This piece joins a robot's screen head to its mast and houses a depth camera.

- Datum: the middle of the mast's top.
- Mast: a tube of 115 x 36 mm with 3 mm walls. Its rear wall has four holes for M4, 40 mm each side, 8 and 42 mm below the top. Their screws end in two steel nut bars, 98 x 12 x 5 mm with two M4 threads each, which are glued inside this piece.
- Head: about 2 kg. Its flat underside is 58 mm above the datum and rises 9 degrees toward the front. It is held by four M4 screws from above, square to that face, about 8 and 31 mm ahead of the datum and 46 mm each side. The flat ends 4 mm behind the datum, where an edge of 8 mm radius leads up to the head's back, 12 mm behind the datum.
- A hand may press the screen with 50 N, 115 mm above this joint.
- Camera: 66 mm wide, 24 mm high, 20 mm deep. It looks level forward through a dark pane of 72 x 28 x 2 mm, and has two M3 threads in its underside, 8 mm behind its face and 22.5 mm each side.
- Several cables run from the mast into the head and must stay hidden.
- 150 a year.

Spigot, housing, camera seat and four posts in one hollow piece suit a moulding; ABS with 3 mm walls serves indoors.

- **Mast end:** a spigot reaches 50 mm into the tube. Its rear wall, about 4 mm thick, has no draft on its outer face, so it seats flat where the M4 screws clamp it. The other sides taper.
- **Camera:** the front stands 28 mm ahead of the mast. Wall, pane, 1 mm of air and the camera take 26 mm, so the tube's mouth stays free. A 20 x 50 mm opening lets the cables up. The camera stands on two bosses and is screwed from below.
- **Head:** four hollow towers, ribbed to the side walls, end in the sloping top. Pressing the screen pulls each insert of one pair with 50 x 115/24/2 = 120 N. The 5.6 mm insert holes are drilled after moulding, because they lie 9 degrees off the mould's pull.
- **Gap behind the head:** the moulding's open top reaches 16 mm behind the datum, past the head's rounded edge. Left open, it would have a slot of about 6 mm across the back, which would show the cables and let spills in. A 3 mm ABS strip of 110.5 x 17 mm, its rear corners rounded to 2 mm, closes it and reaches 5 mm under the head's flat. The mould's core draws out through the top, so the strip is a piece of its own. It is cemented against the rear and side walls before the head goes on, with the pod's top face down on a flat plate to bring it flush.
- **Tool:** slides form the window and the spigot's seat. The core pins of the two rear towers draw out downward, and a plain front wall of the spigot would stand 0.35 mm in their way. Their hollows therefore run on down that wall as grooves of this depth, which leave 1.6 mm of it just above the chamfer at its tip.

CAD program (build123d, mm):

```python
"""Sensor pod."""

import math
from build123d import *

WALL = 3
DRAFT, BOSS_DRAFT = 1, 0.6  # of moulded walls and of their bosses
WINDOW_W = 62
WINDOW_H = 20
PANE_T = 2
CLEAR = {3: 3.4, 4: 4.5, 5: 5.5, 6: 6.6, 8: 9}
INSERT_HOLE = {3: 4, 4: 5.6}  # for heat-set inserts
MAST_X, MAST_DEPTH, MAST_W, MAST_R, MAST_TOP = -195, 36, 115, 4, 1030
POD_SPIGOT = 50
POD_PLAY = 0.8
MAST_SCREW_Y = 40
POD_SCREW_Z = (-8, -42)
POD_REACH, POD_WINDOW_Z, POD_SCREW_SEAT, NECK_HOLE = 28, 19, 4, 10
HEAD_X, HEAD_Z, HEAD_LEAN = -254, 1098, 10  # its lower front edge
HEAD = Pos(HEAD_X, 0, HEAD_Z) * Rot(0, HEAD_LEAN, 0)
HEAD_SEAM = 18
NECK = Pos(HEAD_SEAM, 0, 0) * Rot(0, -DRAFT, 0) * Pos(-HEAD_SEAM, 0, 0)  # the drafted underside of the head
NECK_SCREWS = [(x, s * 46) for x in (28, 52) for s in (-1, 1)]
CAMERA_H = 24
CAMERA_HOLE_X = 8
CAMERA_HOLE_Y = 22.5
CUT = Mode.SUBTRACT


def block(x0, x1, y0, y1, z0, z1, mode=Mode.ADD):
    with Locations(((x0 + x1) / 2, (y0 + y1) / 2, (z0 + z1) / 2)):
        Box(abs(x1 - x0), abs(y1 - y0), abs(z1 - z0), mode=mode)


def across(axis, at):
    """The plane square to an axis. Sketches on it are drawn in (y, z), (x, z) or (x, y)."""
    return {"x": Plane.YZ.offset(at), "y": Plane.XZ.offset(-at), "z": Plane.XY.offset(at)}[axis]


def prism(sketch, axis, start, end, mode=Mode.ADD):
    extrude(across(axis, start) * sketch, end - start, dir=[float(axis == a) for a in "xyz"], mode=mode)


def boss(d, axis, start, end, points=((0, 0),), mode=Mode.ADD):
    with BuildSketch() as circles:
        with Locations(*points):
            Circle(d / 2)
    prism(circles.sketch, axis, start, end, mode)


def slope(length, angle=DRAFT):
    return abs(length) * math.tan(math.radians(angle))


def drafted_boss(d, axis, root, tip, points, mode=Mode.ADD):
    """Cones that are d across at their tips."""
    k = "xyz".index(axis)
    with Locations(*[Plane((*p[:k], root, *p[k:]), z_dir=[(tip - root) * (axis == a) for a in "xyz"]) for p in points]):
        Cone(d / 2 + slope(tip - root, BOSS_DRAFT), d / 2, abs(tip - root), align=(Align.CENTER, Align.CENTER, Align.MIN), mode=mode)


def drafted(length, width, r, axis, root, tip, points=((0, 0),), angle=BOSS_DRAFT, mode=Mode.ADD):
    """Rounded blocks that have these sizes at their roots, and narrow toward their tips."""
    less = slope(tip - root, angle)
    for point in points:
        loft([across(axis, at) * rounded(length - 2 * c, width - 2 * c, r - c, [point]) for at, c in ((root, 0), (tip, less))], ruled=True, mode=mode)


def holes(d, axis, start, end, points=((0, 0),)):
    boss(d, axis, start, end, points, CUT)


def rounded(length, width, r, points=((0, 0),)):
    with BuildSketch() as shape:
        with Locations(*points):
            RectangleRounded(length, width, r)
    return shape.sketch


def outline(*corners):
    """A polygon; a corner with a third number is rounded to that radius."""
    with BuildSketch() as shape:
        with BuildLine():
            Polyline([c[:2] for c in corners], close=True)
        make_face()
        for x, y, r in (c for c in corners if len(c) == 3):
            fillet(shape.vertices().sort_by_distance((x, y, 0))[0], r)
    return shape.sketch


def turned(*profile, mode=Mode.ADD):
    """Revolves (diameter, z) corners about z."""
    revolve(Plane.XZ * outline(*[(c[0] / 2, *c[1:]) for c in profile]), Axis.Z, mode=mode)


POD_SCREWS = [(s * MAST_SCREW_Y, z) for z in POD_SCREW_Z for s in (-1, 1)]


def mast_bore(play):
    return MAST_DEPTH - 2 * WALL - play, MAST_W - 2 * WALL - play


POD_FRONT = -MAST_DEPTH / 2 - POD_REACH
POD_CAMERA_X = POD_FRONT + WALL + PANE_T + 1
POD_CAMERA_SCREWS = [(POD_CAMERA_X + CAMERA_HOLE_X, s * CAMERA_HOLE_Y) for s in (-1, 1)]
POD_ROOF = Pos(-MAST_X, 0, -MAST_TOP) * HEAD * NECK
POD_TOWERS = [(POD_ROOF * Pos(x, y, -NECK_HOLE / 2)).position for x, y in NECK_SCREWS]
SPIGOT_BACK, SPIGOT_WALL = mast_bore(0)[0] / 2, 4


def pod_body(wall):
    """The pod as a solid (wall 0) or the room in it, before its top is cut to the head's lean."""
    with BuildPart() as part:
        drafted(MAST_DEPTH + POD_REACH - 2 * wall, MAST_W - 2 * wall, MAST_R - wall, "z", wall, 80, [(-POD_REACH / 2, 0)], -DRAFT)
        front, low = POD_FRONT + wall - 0.1, wall - 0.1  # its chin is rounded
        prism(outline((front, low, MAST_R - wall), (MAST_DEPTH, low), (MAST_DEPTH, 90), (front - 3, 90)), "y", -MAST_W, MAST_W, Mode.INTERSECT)
    return part.part


def above_pod():
    with BuildPart() as part:
        block(-100, 200, -MAST_W, MAST_W, 0, 80)
    return POD_ROOF * part.part


def spigot_room():
    depth, width = mast_bore(POD_PLAY + 2 * WALL)
    front, back = -depth / 2, SPIGOT_BACK - SPIGOT_WALL
    with BuildPart() as part:
        drafted(back - front, width, 1, "z", 0, -POD_SPIGOT, [((front + back) / 2, 0)], -BOSS_DRAFT)
    return part.part


def pod_moulding():
    """About the middle of the mast's top. Four hollow towers carry the head."""
    depth, width = mast_bore(POD_PLAY)
    with BuildPart() as spigot:
        drafted(depth + 1, width, WALL, "z", 0, -POD_SPIGOT, [(0.5, 0)])
        add(spigot_room(), mode=CUT)
        block(SPIGOT_BACK, MAST_DEPTH, -MAST_W, MAST_W, -POD_SPIGOT, 0, CUT)  # seats on the mast without draft
        chamfer(spigot.faces().sort_by(Axis.Z)[0].outer_wire().edges(), 0.8)
        holes(5, "x", 0, SPIGOT_BACK, POD_SCREWS)
    with BuildPart() as part:
        add(pod_body(0))
        add(pod_body(WALL), mode=CUT)
        add(spigot.part)
        for x, y, z in POD_TOWERS:
            drafted_boss(10, "z", 1, 80, [(x, y)])
            drafted(2.8, 9, 1, "z", 1, 70, [(x, math.copysign(MAST_W / 2 - 5, y))])  # rib to the wall
            drafted_boss(6, "z", -POD_SPIGOT, z - NECK_HOLE / 2 - 4, [(x, y)], CUT)  # the rear ones groove the spigot's front wall, so that their core pins draw
            drafted_boss(3, "z", z + NECK_HOLE, z - NECK_HOLE, [(x, y)], CUT)  # pilot for the drill
        drafted_boss(10, "z", 1, POD_WINDOW_Z - CAMERA_H / 2, POD_CAMERA_SCREWS)
        holes(CLEAR[3], "z", 0, 10, POD_CAMERA_SCREWS)
        drafted_boss(6.5, "z", 0, POD_SCREW_SEAT, POD_CAMERA_SCREWS, CUT)
        prism(rounded(20, 50, 5), "z", 0, WALL, CUT)  # cable way
        prism(rounded(WINDOW_W, WINDOW_H, 3, [(0, POD_WINDOW_Z)]), "x", POD_FRONT - 1, POD_FRONT + WALL, CUT)
        add(above_pod(), mode=CUT)
    return part.part


with BuildPart() as drill:
    turned((0, 0), (INSERT_HOLE[4], 0), (INSERT_HOLE[4], -NECK_HOLE), (0, -NECK_HOLE - 1.7))
with BuildPart() as strip:  # closes the top behind the head; drawn a little into the walls that it is cemented to
    block(59, 77, -56, 56, -WALL, 0)
with BuildPart() as part:
    add(pod_moulding())
    add(POD_ROOF * strip.part)
    with Locations(*[POD_ROOF * Pos(x, y) for x, y in NECK_SCREWS]):
        add(drill.part, mode=CUT)

result = part.part
```
